A stabiliser arm swings by hand under a fixed steel bar, and we need the sleeve that it pivots on. The bar is bored 30 mm and faced to 23 mm thick at the pivot. An M20 bolt comes down through a 37 mm washer, your part and the bar, and screws into the arm below. It must be possible to tighten the bolt fully while the arm still swings through 112°.

The foot at the arm's end, 187 mm from the pivot, pushes up with as much as 2.5 kN. The arm's broad face bears on the bar and takes the tilting. Site dust and damp get in. Make 200 a year.

If the bolt clamped the bar itself, the arm would lock. The sleeve is therefore longer than the bar is thick: 23.3 mm against 23. Washer, sleeve and arm are pulled into one solid stack, and the bar keeps 0.3 mm of end play.

The outside is 29.9 mm, which leaves 0.1 mm in the 30 mm bore. That is free enough for a hand-swung arm without adding much slack at the foot. The bore is 20.5 mm, so the M20 bolt drops through.

This leaves a wall of 4.7 mm, or 372 mm² of steel, but the chamfers cut the end faces to 293 mm². A class 8.8 bolt tightened fully clamps with about 125 kN. That is 336 MPa in the wall, under the 375 MPa at which drawn free-cutting bar of this size yields, and 427 MPa on the end faces. A clamped face bears about the steel's tensile strength, here at least 460 MPa, so the ends hold with little to spare. Free-cutting steel turns quickly and holds the length, which is the dimension that matters. Zinc plating protects it from damp. Both ends have 0.5 mm chamfers to help it into the bar.

The part in build123d (millimetres):

```python
"""Arm sleeve. The bolt clamps it to the arm, and it turns in the tail bar."""

from build123d import *

STUD_D = 20
ARM_SLEEVE_D = 30
ARM_SEAT_T = 23
ARM_FIT = 0.1
ARM_PLAY = 0.3
ARM_SLEEVE_L = ARM_SEAT_T + ARM_PLAY
BASE = (Align.CENTER, Align.CENTER, Align.MIN)


def rims(part):
    return part.edges().filter_by(GeomType.CIRCLE)


outside = ARM_SLEEVE_D - ARM_FIT
bore = STUD_D + 0.5
length = ARM_SLEEVE_L
edge = 0.5

with BuildPart() as part:
    Cylinder(outside / 2, length, align=BASE)
    Hole(bore / 2)
    chamfer(rims(part), edge)

result = part.part
```
